A small toothed wheel winds film one tooth at a time. This part keeps it from turning back between strokes.

Datum: the axis of an M3 screw in a flat upright face; up and outward are positive.
- The wheel's centre is 42 up and 6 behind the face. It has 30 teeth, tip radius 9.5, root radius 8.4, and is at least 7 wide.
- Forward, its near teeth move up and outward; back, down and inward.
- The film pulls it back with up to 3 N at the tips.
- Forward drag must stay below 0.5 N.
- The wall behind the face ends 28 up.
- The same screw clamps a spring's foot over this part, from -5 to +4.5. Above its foot that spring leans outward, and from 16 up it stands about 6 in front of the face. From 24 up, its two arms leave a gap of 7.4.
- Dry, indoors, millions of strokes.
- Quantity: 17,600 a year.

The teeth move outward when they go forward and inward when they go back. A straight leaf standing on the face therefore works as a one-way stop with no pivot and no second spring. At 17,600 a year it is blanked from 0.3 mm spring steel 301, with no bend.

The leaf ends 35.6 mm above the screw, where its inner edge stands 8.8 mm from the wheel's centre, 0.7 mm inside the tooth tips. A passing tooth pushes it out by 1 mm. With 31 mm free above the clamped foot, that takes 3 x 3,040 x 1 / 31³ = 0.3 N.

Turning back, a tooth butts on the end with about 3.2 N, down and inward. The inward part presses the leaf on the wall, which supports it up to 28 mm. Downward, even a free-standing strip would buckle only near 8 N. The width of 7 mm is that of the narrowest wheel. The spring's arms stand about 6 mm in front of the face, and the leaf's outer side comes out to 1.3 mm at most, so it stays behind them with over 4 mm to spare. One 3.4 mm hole takes the screw.

CAD program (OpenSCAD, mm):

```openscad
/* Click. A flat leaf under the forked spring's foot; a tooth that would turn back butts on its end.

x points outward and y up. The upright face lies on x = 21, and the screw's axis on y = z = 0.
*/

$fn = 96;
eps = 0.01;

CLEAR_3 = 3.4;  // ISO 273 medium

BOX_X = [-38, 21];
CLICK_T = 0.3;
CLICK_TIP = 35.6;  // reaches 0.7 into the teeth
PAWL_W = 7;

module click() {
    difference() {
        translate([BOX_X[1], -5, -PAWL_W / 2])
            cube([CLICK_T, CLICK_TIP + 5, PAWL_W]);
        translate([BOX_X[1] - eps, 0, 0])
            rotate([0, 90, 0])
                cylinder(d = CLEAR_3, h = CLICK_T + 2 * eps);
    }
}

click();
```
